A boxing robot's knee has no motor, only two side plates that carry the leg's links, and this piece joins them at the front. Measured from the middle of the knee, x across and y up, the side plates are 2 mm thick with inner faces at x = ±26, and their front edges butt against this piece. Each has four 2.5 mm holes, 3.5 mm behind its front edge at y = ±6.5 and ±15.5. Each also has a pocket in its inner face at y = 0, 4.2 mm high, 5.2 long and 1.25 deep, centred 2.5 mm behind that edge. Near those front edges, moving plates above and below stay more than 25 mm from the middle, and links swing 1 mm outside the side plates. Rolling the hip can shear each joint with 60 N along y. Leads pass through the knee. The yearly need is 40.

I make this a flat PETG plate, 56 by 44 mm and 2 thick, so that it covers the side plates' front edges. Along each side a rail 5 mm wide rises to 9 mm; its outer face stands at x = ±26, against the side plate. Four heat-set M2 inserts in each rail meet the side's holes, and can be undone for repairs.

The 60 N should not rest on screws in clearance holes alone. A tenon on each rail, 4 mm wide and 1 mm out, drops into the side's pocket. Its flank bears on 0.7 by 5 mm, so it sees 17 MPa if the screws take nothing, which PETG stands.

Printed flat with the rails upward, it needs no support. The opening, 34 by 28 mm with 12 mm corners, saves mass. At 44 mm high the plate ends 22 mm from the middle, short of the moving plates. Four small spare holes go through the rails between the inserts.

CAD program (CadQuery, mm):

```python
"""Knee front. x across the leg, y up."""

import cadquery as cq

SIDES = (-1, 1)
PLATE = 2
RAIL = 5  # width of the corner rails that take the frame screws
RAIL_TOP = 7  # the tenons' top, from the plate's outer face; the rails rise 2 mm higher
RAIL_SCREW = 3.5  # frame screw from the plate's inner face, and from the rail's top and ends
INSERT = 3
INSERT_HOLE = 5.5
TENON = 4
TENON_OUT = 1
LEAD_IN = 0.3
SPARE_HOLE = 2.1  # left empty
SERVO_H = 40
HORN_TOP = 6
SERVO_FACE = SERVO_H / 2  # from the middle of a joint: the case's faces,
FORK = SERVO_FACE + HORN_TOP  # and the inside of the plates that it drives
KNEE_FRONT_H, KNEE_OPENING, KNEE_HOLES = 44, (34, 28, 12), (47, 22)
KNEE_SCREWS = (-15.5, -6.5, 6.5, 15.5)


def rounded_box(width, height, r, thickness=PLATE):
    return (
        cq.Workplane("XY")
        .box(width, height, thickness, centered=(True, True, False))
        .edges("|Z")
        .fillet(r)
    )


def rail(side):
    length = KNEE_SCREWS[-1] - KNEE_SCREWS[0] + 2 * RAIL_SCREW
    return (
        cq.Workplane("XY")
        .center(side * (FORK - RAIL / 2), 0)
        .rect(RAIL, length)
        .extrude(PLATE + 2 * RAIL_SCREW)
    )


def tenon(side):
    """A tab that stands out of a rail over a ledge, with a lead-in at both ends."""
    half = TENON / 2
    tab = [
        (0, -half),
        (TENON_OUT - LEAD_IN, -half),
        (TENON_OUT, LEAD_IN - half),
        (TENON_OUT, half - LEAD_IN),
        (TENON_OUT - LEAD_IN, half),
        (0, half),
    ]
    return (
        cq.Workplane("XY")
        .polyline([(side * (FORK + x), y) for x, y in tab])
        .close()
        .extrude(RAIL_TOP)
    )


def pilots(side):
    return (
        cq.Workplane("YZ", origin=(side * FORK, 0, 0))
        .pushPoints([(y, PLATE + RAIL_SCREW) for y in KNEE_SCREWS])
        .circle(INSERT / 2)
        .extrude(-side * INSERT_HOLE)
    )


front = rounded_box(2 * (FORK + PLATE), KNEE_FRONT_H, 1)
front = front.cut(rounded_box(*KNEE_OPENING, thickness=RAIL_TOP + 1))
for s in SIDES:
    front = front.union(rail(s)).union(tenon(s)).cut(pilots(s))

front = (
    front.faces(">Z")
    .workplane(origin=(0, 0, 0))
    .rarray(*KNEE_HOLES, 2, 2)
    .hole(SPARE_HOLE)
)

result = front
```
